- Senses overload in one pole of a 100 A breaker: it must hold at 105 A and trip within two hours at 130 A.
- Datum: the breaker's back plane; heights z from it, mm.
- Heater strap: carries the current and warms this part. Flat face 9 wide, z 6.6 to 23.6, with 2.1 holes at z 10 and 16. Below z 6.6 it curves toward this part.
- Magnet cheeks stand 11 apart around the heater, up to z 31.6.
- Trip bar: axis at z 35. Its paddle, 8 wide, faces the heater 6.4 away, from z 40 to 45.8. It must be turned 8° away from the heater, against 23 N mm.
- Each pole is calibrated after assembly, so the gap to the paddle must be adjustable and lockable.
- The cover's underside is at z 53.5. In the middle pole a rib, 0.5 to 2.5 from the heater's face, reaches down to z 50.
- Enclosure: 40 °C.
- Quantity: 300,000 a year.

The strip has to turn heat into a push on the paddle, within a narrow band of current. I blank it from bimetal strip, 41.8 x 9 x 0.8 mm, and rivet it to the heater. The side that grows more lies on the heater, so the free end bends toward the paddle.

The strip starts at z 6.7, just clear of the heater's curve, and lies flat. An M3 screw at z 44 meets the paddle, 28 mm beyond the upper rivet. At 9 mm from the trip bar's axis it needs 23 / 9 = 2.6 N and about 1.3 mm of travel. That push also bends the strip back by 2.6 x 28³ / (3 x 170,000 x 0.384) = 0.3 mm, so the heat must give 1.6 mm plus the screw's gap. I expect 1.3 mm at 105 A and 1.9 mm at 130 A, so a gap of less than 0.3 mm sets the trip between them; to be tested.

Stress at the upper rivet is 2.6 N x 28 mm / 0.74 mm³ = 98 MPa.

Tapped straight into 0.8 mm, the screw would have 1.6 turns. A collar drawn from the strip, 0.4 mm high and 3.8 outside, gives 1.2 mm and 2.4 turns, and a nut locks the screw; together they are enough for 2.6 N. The collar takes π/4 x (3.8² - 2.5²) x 0.4 = 2.6 mm³, and the 2.5 tapping hole yields at most π/4 x 2.5² x 0.8 = 3.9 mm³. A collar 1 mm high would give 3.6 turns, but it takes 6.4 mm³ and so can't be drawn.

The model, in build123d:

```python
"""Bimetal. Here x is the height above the breaker's back; the face at z = 0 lies on the heater and the collar points to the paddle."""

from build123d import *

PIN_PLAY = 0.1
RIVET_D, RIVETS_Z = 2, (10, 16)
BIMETAL_T, BIMETAL_W, BIMETAL_Z, ADJUSTER_Z, COLLAR_H = 0.8, 9, (6.7, 48.5), 44, 0.4


def mirrored(half):
    """Corners (x, y, radius) of one half, closed by their image in the x axis."""
    return half + [(x, -y, r) for x, y, r in reversed(half)]


def oblong(xs, width, radius):
    return mirrored([(xs[0], -width / 2, radius), (xs[1], -width / 2, radius)])


BIMETAL_OUTLINE = oblong(BIMETAL_Z, BIMETAL_W, 1.5)
RIVET_HOLES = [((z, 0), RIVET_D + PIN_PLAY) for z in RIVETS_Z]
CUT = Mode.SUBTRACT
ON_FLOOR = (Align.CENTER, Align.CENTER, Align.MIN)


def rounded(corners):
    with BuildSketch() as sketch:
        Polygon(*[c[:2] for c in corners], align=None)
        for x, y, radius in corners:
            if radius:
                fillet(sketch.vertices().sort_by_distance((x, y))[0], radius)
    return sketch.sketch


def plate(plane, corners, thickness, holes=(), mode=Mode.ADD):
    """Extrudes an outline with its holes (place, diameter) to both sides of a plane."""
    with BuildSketch(plane) as sketch:
        add(rounded(corners))
        for place, diameter in holes:
            with Locations(place):
                Circle(diameter / 2, mode=CUT)
    extrude(sketch.sketch, amount=thickness / 2, both=True, mode=mode)


with BuildPart() as strip:
    plate(Plane.XY.offset(BIMETAL_T / 2), BIMETAL_OUTLINE, BIMETAL_T, RIVET_HOLES)
    with Locations((ADJUSTER_Z, 0)):  # drawn collar, tapped M3
        Cylinder((3 + BIMETAL_T) / 2, BIMETAL_T + COLLAR_H, align=ON_FLOOR)
        Hole(3 / 2)

result = strip.part
```
